On each long side of a belt conveyor's frame, two upright legs of 40 mm square slotted aluminium profile (8 mm slots) stand 1,300 mm apart, centre to centre. Something must join them low down, centred 220 mm above the floor, to keep them parallel when the conveyor is pushed about on castors. People will also rest a foot on it: allow 300 N at the middle. An M6 earth stud has to be fixed to its outer face on one side of the machine, at a place settled during wiring. The hall is dry. Yearly need: 240.

Between the facing sides of the legs lie 1,300 - 40 = 1,260 mm, and that is the rail's length. It is sawn from the same 40 x 40 profile as the legs, in 6063-T6, so faces line up and the same brackets and slot nuts fit both.

The foot load decides whether the section is enough. Taken as simply supported, 300 N at the middle gives 300 x 1,260/4 = 94,500 N mm. With a section modulus of about 4,800 mm³ that is 20 MPa, and the rail sinks about 2 mm. Both are harmless.

The rail has no drilled or tapped holes. Corner brackets hold it through its slots, and the earth stud goes into a slot nut wherever the wiring wants it. The profile is anodised, and that skin insulates: at the stud the face must be scraped bare under the washer, or the frame is not earthed. In the making only the saw cuts matter: they must be square and true to length, since they set the legs' spacing.

The part in build123d (millimetres):

```python
"""Lower rail, drawn standing on end: its length runs up z from 0, with the section's middle on the z axis. In the machine it lies level."""

from math import atan2, cos, degrees, hypot, radians, sin
from build123d import *

CELL = 40
SLOT = [(4.1, 20), (4.1, 15.5), (7.2, 15.5), (7.2, 18), (11.5, 18), (11.5, 13), (6.3, 7.8)]  # half a slot: across, from the cell's middle
SMALL_CELL, SMALL_CORE, SMALL_SLOT = 20, 4.2, [(3, 10), (3, 8.2), (5.5, 8.2), (5.5, 6.6), (2.9, 4)]  # 20 series, 6 mm slots
CORE = 6.8
SKIN = 2
CORNER_VOID, PROFILE_R = 4.5, 2
LEG_X = 650
LOW_RAIL_L = 2 * LEG_X - CELL
UP = (0, 0, 1)


def polar(r, angle, centre=(0, 0)):
    return centre[0] + r * cos(radians(angle)), centre[1] + r * sin(radians(angle))


def turn(point, angle, centre=(0, 0)):
    return polar(hypot(*point), degrees(atan2(point[1], point[0])) + angle, centre)


def outline(corners, plane=Plane.XY):
    """A face through corners (x, y) or (x, y, radius)."""
    with BuildSketch() as sketch:
        Polygon(*[c[:2] for c in corners], align=None)
        for x, y, r in (c for c in corners if len(c) == 3):
            fillet(sketch.vertices().sort_by_distance((x, y, 0))[0], r)
    return plane * sketch.sketch


def corners_of(width, height):
    return [(-width / 2, -height / 2), (width / 2, -height / 2), (width / 2, height / 2), (-width / 2, height / 2)]


def profile_section(cells, small=False):
    """One square cell, or two along y: the outline, the voids, the middles of the cores and their size."""
    cell, slot = (SMALL_CELL, SMALL_SLOT) if small else (CELL, SLOT)
    middles = [(0, (k - (cells - 1) / 2) * cell) for k in range(cells)]
    groove = [(v, -u) for u, v in slot] + [(v, u) for u, v in slot[::-1]]
    low, high = middles[0], middles[-1]
    rim, voids = [], []
    for angle, faces in ((0, middles), (90, [high]), (180, middles[::-1]), (270, [low])):
        for middle in faces:
            rim += [turn(p, angle, middle) for p in groove]
        rim.append((*turn((cell / 2, cell / 2), angle, faces[-1]), PROFILE_R))
        inner = CELL / 2 - SKIN - CORNER_VOID / 2
        voids.append([turn((inner + x, inner + y), angle, faces[-1]) for x, y in corners_of(CORNER_VOID, CORNER_VOID)])
    if cells == 2:
        quarter = [(18, 6.5), (12, 6.5), (6.3, 12.2)]
        upper = quarter + [(-x, y) for x, y in quarter[::-1]]
        voids.append(upper + [(-x, -y) for x, y in upper])
    return (rim, [corners_of(12, 6)], middles, SMALL_CORE) if small else (rim, voids, middles, CORE)


def profile(cells, length, small=False):
    rim, voids, cores, core = profile_section(cells, small)
    with BuildSketch() as section:
        add(outline(rim))
        for void in voids:
            add(outline(void), mode=Mode.SUBTRACT)
        with Locations(*cores):
            Circle(core / 2, mode=Mode.SUBTRACT)
    extrude(section.sketch, amount=length, dir=UP)


with BuildPart() as rail:
    profile(1, LOW_RAIL_L)

result = rail.part
```
